Design the seal for a floodlight's front pane, which is toughened glass of 240 x 176 x 4 mm with 10 mm corners. The pane lies in a machined recess of 246 x 182 mm, 7.2 mm deep, with 13 mm corners, and a flat metal frame closes the recess flush with its rim. The seal must keep out hose water on both faces of the glass, keep the pane off the metal and centre it. The body runs near 60 °C. Panes are changed in a hire yard, so glass and seal should go in as one. The yearly need is 600.

One moulded channel, stretched round the pane, seals both faces and stays on the glass while it is handled. Silicone suits the 60 °C body and has the stretch to pass over the pane. It is pressed in a two-part mould and stripped off the core.

Each lip is 2 mm thick and laps 5 mm onto the glass. Free, the channel is 8 mm high; the 7.2 mm recess squeezes each lip to 1.6 mm, or 20%.

Rubber changes shape but hardly volume, so it needs somewhere to go. The section is 32 mm² in a space of 37.6 mm², which is 85% full. That is why the web round the edge is only 1.5 mm thick in a 3 mm gap.

Eight round pips, two on each side, stand out from the web to 0.25 mm short of the recess wall. They centre the pane without filling the gap.

CAD program (FreeCAD, mm):

```python
"""Lamp gasket. A channel that is stretched round the glass, whose middle lies on z = 0."""

import FreeCAD as App
import Part
from FreeCAD import Vector

GLASS_L, GLASS_W, GLASS_T, GLASS_R, GLASS_ROOM = 240, 176, 4, 10, 3  # the squeezed gasket fills 85% of its room
GASKET_T, GASKET_SET, GASKET_LAP = 2, 1.6, 5  # each lip free and squeezed, its lap on the glass
GASKET_WEB, GASKET_PIP, GASKET_PLAY = 1.5, 2.5, 0.25  # round pips on its web centre the pane in the recess
RECESS = GLASS_T + 2 * GASKET_SET


def rounded_plate(length, width, radius, half):
    plate = Part.makeBox(length, width, 2 * half, Vector(-length / 2, -width / 2, -half))
    return plate.makeFillet(radius, [e for e in plate.Edges if e.BoundBox.ZLength > half])


def gasket_outside():
    out = GLASS_ROOM - GASKET_PLAY - GASKET_PIP
    body = rounded_plate(GLASS_L + 2 * GASKET_WEB, GLASS_W + 2 * GASKET_WEB, GLASS_R + GASKET_WEB,
                         GLASS_T / 2 + GASKET_T)
    pip = Part.makeSphere(GASKET_PIP)
    turned = pip.rotated(Vector(0, 0, 0), Vector(0, 0, 1), 90)
    pips = []
    for sx in (-1, 1):
        for sy in (-1, 1):
            pips.append(turned.translated(Vector(sx * (GLASS_L / 2 + out), sy * GLASS_W / 4, 0)))
            pips.append(pip.translated(Vector(sx * GLASS_L / 4, sy * (GLASS_W / 2 + out), 0)))
    return body.multiFuse(pips).removeSplitter()


gasket = gasket_outside()
for lap, half in ((0, GLASS_T / 2), (GASKET_LAP, RECESS)):
    gasket = gasket.cut(rounded_plate(GLASS_L - 2 * lap, GLASS_W - 2 * lap, GLASS_R - lap, half))

result = gasket
Part.show(result)
```
